Cover the near side of a robot's shoulder foot, where a bracket stands on the turntable. The cover turns with them and carries only a passing hand.

Origin on the shoulder's level axis, z up, x back, y along the axis.

- Turntable: 118 mm across, centred on x = 55, top at z = -110.5.
- Bracket: flat face at y = 13.5, metal beyond it.
- Far cover: starts at y = 10, also 118 across at its foot.
- Cheek plate: fills y = 10 to 12 above z = -84.8. M3 screws pass through it and the bracket at (x, z) = (19, -71.5) and (91, -71.5).
- Upper arm: its round end, radius 65.5, turns about the origin at y below -5.

It should look like one body with the far cover. Indoors, 150 a year.

The two screws already there can hold this cover too, so it gets a tab instead of fastenings of its own. Between cheek and bracket there is 1.5 mm of room. The tab is exactly that thick and is clamped when the cheek is screwed on. It is 84 mm wide and rises to z = -66.5, 5 mm above the screws.

The rest is a little more than half a round cap, 118 across, so that it runs on from the turntable and the far cover. Its roof lies at z = -85, 19.5 mm below the swinging arm. The top edge is rounded by 4 mm. Gaps of 0.2 mm to turntable and far cover take up the paint, but not all of a powder print's usual error of 0.3 mm. So the covers are tried in place before painting, and an edge that touches is rubbed down.

Only a passing hand loads it, and the cap then comes to rest on the turntable or the far cover before the tab bends far, so 2 mm walls in PA12 will do. With 150 a year a mould wouldn't pay. Powder printing makes the tab and the undercut behind it without supports, and paint gives the finish.

The part in build123d (millimetres):

```python
"""Shoulder collar. The near half of the collar. Its tab is clamped behind the cheek."""

import math
from dataclasses import dataclass
from build123d import *

SHOULDER_HEIGHT, SHOULDER_OFFSET = 283, 55


@dataclass(frozen=True)
class Motor:
    """The motor end of a joint. The reducer's seat is z = 0, and the motor lies below it."""
    stator: float
    stack: float
    stator_bore: float
    air_gap: float
    rotor_bore: float
    slots: int
    brake: float
    board: float
    generator_top: float
    output_face: float
    mouths: tuple  # of the drive board's sockets: radius, angle

    case = property(lambda m: m.stator + 12)
    register = property(lambda m: m.stator + 1)  # the housing's mouth, which centres the end cap
    seat = property(lambda m: m.board + 1)  # in the link: the finished unit passes it, board first
    post_circle = property(lambda m: m.stator + 6)
    brake_circle = property(lambda m: m.brake - 6)
    lead_circle = property(lambda m: m.stator + 4.6)
    end = property(lambda m: STACK_TOP - m.stack - 8)
    cap = property(lambda m: m.end - CAP_FLANGE)
    tail = property(lambda m: m.board_seat + MOTOR_CARRIER + TUBE_BEARING[2])
    board_seat = property(lambda m: m.cap - PILLAR)
    sockets = property(lambda m: dict(zip(DRIVE_SOCKETS, m.mouths)))


@dataclass(frozen=True)
class Gear:
    """A hat-type strain wave reducer with its crossed roller bearing."""
    size: int
    outside: float
    spline: float
    output_circle: float
    pilot: float
    ring_top: float
    top: float
    screws: int
    reduction: int
    motor: Motor

    circle = property(lambda g: g.outside - 6)
    spigot = property(lambda g: g.spline + 2)  # the bore of the flexspline's rigid flange
    ratio = property(lambda g: g.reduction + 1)  # with the flexspline held


LARGE = Motor(stator=50, stack=14, stator_bore=35, air_gap=0.6, rotor_bore=26, slots=18, brake=48, board=67, generator_top=24.5, output_face=33,
              mouths=((22.5, 265), (30.5, 163), (30, 0), (31.5, 215), (31, 123)))
GEAR_20 = Gear(size=20, outside=90, spline=70, output_circle=62, pilot=50, ring_top=24, top=29, screws=12, reduction=120, motor=LARGE)
STACK_TOP = -10.5
CAP_FLANGE = 2
TUBE_BEARING = (9, 14, 4.5)  # 679-2RS behind the shaft's tail: it centres the joint's encoder disc, and its seals keep the reducer's grease in
PILLAR = 21
MOTOR_CARRIER = 7
DRIVE_SOCKETS = {"inner": "J1", "outer": "J2", "motor": "J3", "brake": "J4", "branch": "J5"}
PEDESTAL_TOP = 59
PEDESTAL_HEIGHT = 161.5
BAND = 10
GAP = 1
TURNTABLE_TOP = PEDESTAL_HEIGHT + GAP + BAND
WALL, SEAM = 2, 0.2
CHEEK_FACE, BRACKET_FACE = 10, 13.5


@dataclass(frozen=True)
class Neck:
    """A link that leads from a roll axis to a pitch axis, drawn about the pitch axis."""
    offset: float
    disc: float  # z of the roll joint's disc
    collar: float  # z of the collar's deck
    radius: float
    screws: tuple
    gear: Gear
    rows: tuple  # sections of the cover: z, front x, back x, depth, fullness
    rib_height: float
    ribs: tuple  # of the bracket: the foot's x from the roll axis, then arcs (x, z, radius)
    on_rib: tuple  # which of the screws pass through a rib

    way = property(lambda n: -math.copysign(1, n.disc))  # from the disc toward the pitch axis


SHOULDER = Neck(SHOULDER_OFFSET, TURNTABLE_TOP - SHOULDER_HEIGHT, -85, PEDESTAL_TOP, ((19, -71.5), (91, -71.5), (58, -37)), GEAR_20,
                ((-88, -3.7, 113.7, 58.7, 2), (-78, -8, 111, 60, 2.1), (-67, -16, 106, 62, 2.3), (-56, -29, 100, 67, 2.6),
                 (-45, -42, 94, 72, 3), (-32, -52, 86, 76, 3.4), (-17, -58, 78, 78, 3.8), (0, -60, 69, 79, 4.2)),
                18, ((-24, (23, -95, 12), (7, -42, 6), (15, -98, -12)), (24, (63, -66, 20), (69, -30, 3), (61, -21.5, -5.5), (44.7, -14, 6), (59, -68, -12))), (True, False, True))
CUT = Mode.SUBTRACT
Z = Vector(0, 0, 1)
CLEARANCE = {2: 2.4, 2.5: 2.9, 3: 3.4, 4: 4.5, 5: 5.5, 6: 6.6}


def outline(points):
    """A polygon; a third number rounds that corner."""
    plain = [p[:2] for p in points]
    clockwise = sum(a[0] * b[1] - a[1] * b[0] for a, b in zip(plain, plain[1:] + plain[:1])) < 0
    with BuildSketch() as sketch:
        Polygon(*plain[::-1 if clockwise else 1], align=None)
        for x, y, radius in (p for p in points if len(p) == 3):
            fillet(sketch.vertices().sort_by_distance((x, y, 0))[0], radius)
    return sketch.sketch


def across(diameter, y0, y1, spots=((0, 0),), mode=Mode.ADD):
    """Rounds along y."""
    with Locations(*[(x, (y0 + y1) / 2, z) for x, z in spots]):
        Cylinder(diameter / 2, abs(y1 - y0), rotation=(90, 0, 0), mode=mode)


def block(x=(-400, 400), y=(-400, 400), z=(-400, 400), mode=Mode.ADD):
    with Locations(tuple(sum(span) / 2 for span in (x, y, z))):
        Box(*(abs(b - a) for a, b in (x, y, z)), mode=mode)


neck = SHOULDER

radius, deck, way, foot = neck.radius, neck.collar, neck.way, neck.disc + neck.way * SEAM
(left, height), (right, _) = neck.screws[:2]
section = [(0, deck), (radius, deck, 4), (radius, foot), (radius - WALL, foot), (radius - WALL, deck - way * WALL, 2), (0, deck - way * WALL)]
with BuildPart() as collar:
    revolve(Pos(neck.offset, 0, 0) * (Plane.XZ * outline(section)), Axis((neck.offset, 0, 0), Z))
    block(y=(CHEEK_FACE - SEAM, 400), mode=CUT)
    block(x=(left - 6, right + 6), y=(0, BRACKET_FACE), z=(deck - way * WALL, deck))
    block(x=(left - 6, right + 6), y=(CHEEK_FACE + WALL, BRACKET_FACE), z=(deck, height + way * 5))
    across(CLEARANCE[3], 0, BRACKET_FACE, neck.screws[:2], CUT)

result = collar.part
```
